- A vacuum pump's body hangs between two level rods. This part joins the body to the sleeve round one rod, so that hose and glassware loads don't pass through the soft copper fins.
- Body: upright stainless tube, 57 mm outside. Its axis and the sleeve's height are the datum.
- Sleeve: stainless, 6 mm outside, running front to back with its axis 35.75 mm to one side. It reaches from 38 mm ahead of the body's axis to 44.5 mm behind it.
- Height available: a fin lies 3.2 mm below the datum, and a fin's collar round the tube ends 2.25 mm above it.
- Load: about 250 N vertically between tube and sleeve, with both ports loaded and the exhaust pulled outward.
- Temperature: about 100 °C.
- The other side of the body needs the same link.
- 600 a year.

There is only 5.45 mm between the fin below and the collar above, so the link is a flat plate lying level between them. At 3 mm thick it clears the collar by 0.75 mm.

I cut it by laser from 304, like the tube and the sleeve. It can be welded to the sleeve and brazed to the tube, and it keeps useful strength after the furnace, where copper goes soft.

The inner edge is an arc of 57.1 mm diameter that embraces about 90° of the tube, a joint roughly 45 mm long. The load acts about 10 mm outside that joint: 250 N × 10 mm / (41 mm × 3² mm² / 6) = 41 MPa. A 2 mm plate would see more than twice that.

The outer edge is straight and 82 mm long, so the sleeve is backed along nearly its whole length. At the narrowest point 4.2 mm remains between tube and sleeve. With no bend and no countersink, the same piece turned over fits the other side.

CAD program (CadQuery, mm):

```python
"""Saddle. Joins the shell to a sleeve, so that loads on the ports go round the soft fins.
The z axis is the shell's; z = 0 is the plate's underside, 1.5 mm below the sleeve's axis."""

import cadquery as cq

FAN_HOLES = 71.5
ROD_X = FAN_HOLES / 2
FIT = 0.1
SHELL_D = 57
FIN_FRONT = -38
FIN_BACK = 44
FIN_L = FIN_BACK - FIN_FRONT
SLEEVE_D = 6
SADDLE_T, SADDLE_FROM, SADDLE_TO = 3, 20, ROD_X - SLEEVE_D / 2

shell = cq.Workplane("XY").circle((SHELL_D + FIT) / 2).extrude(SADDLE_T)

result = (
    cq.Workplane("XY")
    .box(SADDLE_TO - SADDLE_FROM, FIN_L, SADDLE_T, centered=False)
    .translate((SADDLE_FROM, FIN_FRONT, 0))
    .cut(shell)
)
```
